A piston rod lifts and lowers a tool plate that runs on its own ball guide. If the rod were fixed to the plate, every sideways swing of the plate would bend it and wear its seal. This part joins them.

- Rod: 8 mm, with an M5 thread in its lower end.
- Tool plate: a web 5 mm thick with an 11 mm hole, between two recesses of 17 mm diameter. The upper one is 4.5 mm deep, and the rod's end stands 2 mm down in it.
- Push 188 N, pull 158 N.
- The plate must be free to move 1 mm to each side, with no more than 0.2 mm of play up and down, even when the screw is tight.
- A washer of 15 mm diameter and an M5 screw are available for the lower side.
- Quantity: 150 a year.

The screw has to clamp something other than the plate. So a flanged bush stands between rod and washer, and the plate's web floats round it. I turn it from stainless 303, which stands the rubbing better than aluminium.

The neck is 9 mm in diameter, leaving 1 mm all round in the 11 mm hole. It is 5.15 mm long for a web of 5, so 0.15 mm of play remains however tight the screw is. The flange, 15 mm across and 2.5 thick, fills the 2.5 mm between the rod's end and the web and has 1 mm of room in its recess. It pushes on about 82 mm² of web: 188 / 82 = 2.3 MPa.

The bore is 5.5 mm for the M5 screw. At 3 N m this clamps with about 3,000 N, or 75 MPa in the neck's 40 mm².

The model, in build123d:

```python
"""Rod bush. Screwed to the rod with 3 N m. Its flange and the washer push and pull the tool plate, which floats between them, so the rod takes no side load"""

from build123d import *

G18 = 9.728  # pipe thread G1/8, ISO 228
THREAD = {3: (0.5, 2.5, 3.4, 6), 4: (0.7, 3.3, 4.5, 7.5), 5: (0.8, 4.2, 5.5, 9.5), 6: (1, 5, 6.6, 11), 8: (1.25, 6.8, 9, 15), G18: (0.907, 8.8), 10: (1, 9), 12: (1, 11), 16: (1, 15)}
LEAD = 0.3
ROD_Z = (-36, 202)
BUSH_D = 9
BUSH_FLANGE = (15, 2.5)
BUSH_WEB = 5
BUSH_PLAY = 0.15
BUSH_END = ROD_Z[0] - BUSH_FLANGE[1] - BUSH_WEB - BUSH_PLAY


def turned(profile, mode=Mode.ADD):
    """Revolves a list of (radius, z) about z."""
    with BuildSketch(Plane.XZ) as half:
        Polygon(*profile, align=None)
    revolve(half.sketch, Axis.Z, mode=mode)


def bush_profile():
    (flange, thick), r, bore, end = BUSH_FLANGE, BUSH_D / 2, THREAD[5][2] / 2, BUSH_END - ROD_Z[0]
    return [(bore, end), (r - LEAD, end), (r, end + LEAD), (r, -thick), (flange / 2, -thick), (flange / 2, -LEAD), (flange / 2 - LEAD, 0), (bore, 0)]


with BuildPart() as part:
    turned(bush_profile())

result = part.part
```
